An air cylinder that swings one fork of a bag gripper needs a fixed eye on the inner face of an aluminium side beam, 60 mm high and 20 mm thick. The cylinder ends in a clevis with a 16 mm slot and a 12 mm pin, whose axis lies level, 35 mm from the beam's face and at half its height; the slot is open for 20 mm beyond the pin. It pushes with 1,870 N and pulls with a little less, always within 5° of square to the beam, and rocks by about 2° at every stroke, several hundred times an hour in dust without regular greasing; 480 are needed a year.

The force runs almost straight into the beam, so one M10 screw through the beam into the anchor's foot is enough. It needs a thread in the plate's edge, and 15 mm of S355 leaves metal on both sides of it. That thickness also fills the 16 mm slot with 1 mm of play.

At 5° the sideways part is about 160 N at 35 mm, under 6 N m. A foot 44 mm high stands firm against that, and fits the beam's face.

From the foot the plate narrows to a rounded nose that ends 14 mm past the pin, inside the slot. The eye is reamed to 14 mm for a PTFE-lined bush, since nobody will grease it. The bush carries 1,870 / (12 x 15) = 10 MPa, which is light.

The outline is flat, so it's laser-cut; only the reamed eye and the thread follow, then zinc against the dust.

CAD program (build123d, mm):

```python
"""Cylinder anchor, lying flat as it is cut: the beam's face is at x = 0, its half height at y = 0, and y points up once it is fitted."""

import math
from collections import namedtuple
from functools import cache
from build123d import *

PITCH = {3: 0.5, 4: 0.7, 5: 0.8, 6: 1, 8: 1.25, 10: 1.5, 12: 1.75, 16: 2, 20: 2.5}
TAP_DRILL = {3: 2.5, 4: 3.3, 5: 4.2, 6: 5, 8: 6.8, 10: 8.5, 12: 10.2, 16: 14, 20: 17.5}
PLATE_T = 15
CLEVIS_R = 14
BUSH_D = 14
ANCHOR_L = 35
ANCHOR_H = 44
UP = (0, 0, 1)
FAR = (0, 1, 0)
RIGHT = (1, 0, 0)
LEFT = (-1, 0, 0)


def face_at(origin, out=UP, x=None):
    """A face of a piece: its origin, and the way out of the metal."""
    return Plane(origin=origin, x_dir=x or (FAR if out in (RIGHT, LEFT) else RIGHT), z_dir=out)


def half_section(profile):
    return Face(Wire.make_polygon([(r, 0, z) for r, z in profile]))


def turned(profile, plane=Plane.XY):
    """A body of revolution about the plane's normal, from (radius, height) points."""
    return plane * Solid.revolve(half_section(profile), 360, Axis.Z)


def outline(points, plane=Plane.XY):
    """A flat shape from (x, y, corner radius) points."""
    spots, ends = [Vector(p[0], p[1]) for p in points], []
    for k, p in enumerate(spots):
        a, b, r = (spots[k - 1] - p).normalized(), (spots[(k + 1) % len(spots)] - p).normalized(), points[k][2]
        half = math.radians(a.get_angle(b)) / 2
        ends.append((p + a * (r / math.tan(half)), p + (a + b).normalized() * (r / math.sin(half) - r), p + b * (r / math.tan(half))))
    edges = []
    for k, arc in enumerate(ends):
        if (arc[0] - ends[k - 1][2]).length > 1e-6:
            edges.append(Edge.make_line(ends[k - 1][2], arc[0]))
        if points[k][2]:
            edges.append(Edge.make_three_point_arc(*arc))
    shape = Face(Wire(edges))
    return plane * (shape if shape.normal_at().Z > 0 else -shape)


Drilling = namedtuple("Drilling", "at along d depth tap thread ream", defaults=(0, 0, 0))


def plain(plane, spots, d, depth):
    return [Drilling(tuple(plane.from_local_coords(s)), tuple(-plane.z_dir), d, depth) for s in spots]


def reamed(plane, spots, d, depth):
    return [h._replace(ream=d) for h in plain(plane, spots, d, depth)]


def tapped(plane, spots, m, thread):
    """Threads are drawn plain at their major diameter; the drill goes three pitches deeper."""
    return [h._replace(tap=m, thread=thread) for h in plain(plane, spots, TAP_DRILL[m], thread + math.ceil(3 * PITCH[m]))]


def drill(holes):
    """Takes drilled, reamed and tapped holes out of the piece that is being built."""
    tools = []
    for h in holes:
        r = h.d / 2
        mouth = [(h.tap / 2, -4), (h.tap / 2, h.thread), (r, h.thread)] if h.tap else [(r, -4)]
        tools.append(turned([(0, -4), *mouth, (r, h.depth), (0, h.depth + 0.6 * r)], Plane(origin=h.at, z_dir=h.along)))
    add(tools, mode=Mode.SUBTRACT)


ANCHOR_HOLES = tapped(face_at((0, 0, PLATE_T / 2), LEFT), [(0, 0)], 10, 18) + reamed(face_at((0, 0, PLATE_T)), [(ANCHOR_L, 0)], BUSH_D, PLATE_T + 4)


def anchor_sketch():
    nose = ANCHOR_L + CLEVIS_R
    return outline([(0, -ANCHOR_H / 2, 2), (10, -ANCHOR_H / 2, 6), (nose, -CLEVIS_R + 3, CLEVIS_R - 1), (nose, CLEVIS_R - 3, CLEVIS_R - 1), (10, ANCHOR_H / 2, 6), (0, ANCHOR_H / 2, 2)])


@cache
def make_cylinder_anchor():
    with BuildPart() as anchor:
        extrude(anchor_sketch(), PLATE_T)
        drill(ANCHOR_HOLES)
    return anchor.part


result = make_cylinder_anchor()
```
